Two belt-driven axes of a sampler find their zero by a slotted optical switch. A part on each pulley has to interrupt the beam at the axis's home angle. Heights are from the pulley's upper face, radii from its axis.

- The pulley has a 16 mm hub rising from that face, and two M3 threads opposite each other at a radius of 13 mm.
- The hub's M3 set-screw hole is 10.5 mm above the face, on the side away from the switch when the axis is at home.
- The larger pulley's rim reaches a radius of 39.5 mm.
- The switch hangs from above, on a line square to the one through the threads. Its slot is 5 mm wide in the radial direction, centred on a radius of 46.5 mm. The fork's tips are 3 mm above the face and the slot's bottom 12 mm.
- Fastest turning: 60° per second.
- The same part must serve both pulleys.
- Two per instrument, 800 a year.

The beam needs an opaque blade that stands in the slot without touching, at a repeatable angle. A strip bent up from a flat disc does that, in 1 mm stainless 304, laser-cut with one bend and tumbled.

The 36 mm disc has a 16.3 mm hole over the hub and two 3.1 mm holes for the M3 screws. These small clearances fix the angle, but the disc also goes on half a turn round, which would put home 180° out. It must be fitted with its arm on the side away from the hub's set-screw hole; nothing else has to be set by eye.

A 6 mm wide arm runs out past the rim, 2 mm below the fork's tips. Its end turns up to a height of 10 mm. The blade enters the slot by 7 mm and stops 2 mm short of its bottom. It is centred at 46.5 mm and leaves 2 mm on each side.

At 60° per second the blade moves 49 mm/s, so its 6 mm cover a point for 0.12 s.

CAD program (CadQuery, mm):

```python
"""Home flag."""

import cadquery as cq

THIN = 1
PULLEY_HUB = 16
FLAG_R = 46.5
FLAG_SCREW_R = 13
PIN_HOLE = 3.1  # slips over a pin or screw of 3, and still locates it

tip = FLAG_R + THIN / 2  # outer face of the upturned end

# Section of the bent sheet, with an inside radius of THIN
arm = (
    cq.Workplane("XZ")
    .moveTo(10, 0)
    .lineTo(tip - 2 * THIN, 0)
    .tangentArcPoint((tip, 2 * THIN), relative=False)
    .lineTo(tip, 10)
    .lineTo(tip - THIN, 10)
    .lineTo(tip - THIN, 2 * THIN)
    .tangentArcPoint((tip - 2 * THIN, THIN), relative=False)
    .lineTo(10, THIN)
    .close()
    .extrude(3, both=True)
)

result = (
    cq.Workplane("XY")
    .circle(36 / 2)
    .extrude(THIN)
    .union(arm)
    .faces("<Z")
    .workplane(origin=(0, 0, 0))
    .hole(PULLEY_HUB + 0.3)
    .faces("<Z")
    .workplane(origin=(0, 0, 0))
    .pushPoints([(0, -FLAG_SCREW_R), (0, FLAG_SCREW_R)])
    .hole(PIN_HOLE)
)
```
